Four of these carry a 1.34 kg combat robot, so 12 are needed a year. They must grip, cushion landings and be replaceable.

- Wheel diameter 48; axle 24 above the floor.
- Hub rim: 32 across, 10 wide, with three round lobes 6 across, centred on the rim's edge at 120 degrees.
- A flange and a screwed cap, both 39 across, hold the sides.
- Drive: up to 0.32 N m on one wheel, forward or back.
- Landing: 150 N, until the chassis touches the floor after 2 mm.
- On two of the wheels a 1.5 mm hex key must reach a set screw in the hub, at mid-width, opposite one lobe. One spare should fit all four.

Grip and cushioning ask for rubber, and the rim's plain outline lets the tyre be cut from 10 mm natural rubber sheet. That avoids a mould for 12 pieces a year.

The bore is 31 mm, and its lobes 5 mm, so the tyre must be stretched over the rim by 1 mm and grips it without glue. The lobes stop it creeping round: 0.32 N m at 16 mm, shared by three, is under 7 N each.

As cut, the rubber is 8.5 mm deep, and 5.5 mm over the lobes, so a 2 mm squash on landing still leaves rubber everywhere. It stands 4.5 mm beyond flange and cap.

A 2.5 mm hole, drilled through the tread between two lobes, lets the key in. All tyres have it, so there is only one kind of spare.

The model, in FreeCAD:

```python
"""Tyre. All four are alike; at the rear a key reaches the set screw through the hole in the tread."""

import math
import FreeCAD as App
import Part
from FreeCAD import Vector

WHEEL_D = 48
TYRE_W = 10
RIM_D, LOBE_D, LOBES, TYRE_STRETCH = 32, 6, 3, 1  # the tyre is stretched over the rim and keyed on three lobes
TYRE_HOLE_D = 2.5


def polar(r, degrees):
    return Vector(r * math.cos(math.radians(degrees)), r * math.sin(math.radians(degrees)), 0)


LOBE_AT = [polar(RIM_D / 2, 90 + 360 / LOBES * k) for k in range(LOBES)]

rim = Part.makeCylinder((RIM_D - TYRE_STRETCH) / 2, TYRE_W)
lobes = [Part.makeCylinder((LOBE_D - TYRE_STRETCH) / 2, TYRE_W, p) for p in LOBE_AT]
rim = rim.multiFuse(lobes).removeSplitter()

tyre = Part.makeCylinder(WHEEL_D / 2, TYRE_W).cut(rim)
hole = Part.makeCylinder(TYRE_HOLE_D / 2, WHEEL_D / 2, Vector(0, -WHEEL_D / 2, TYRE_W / 2), Vector(0, 1, 0))
tyre = tyre.cut(hole).removeSplitter()

result = tyre
Part.show(result)
```
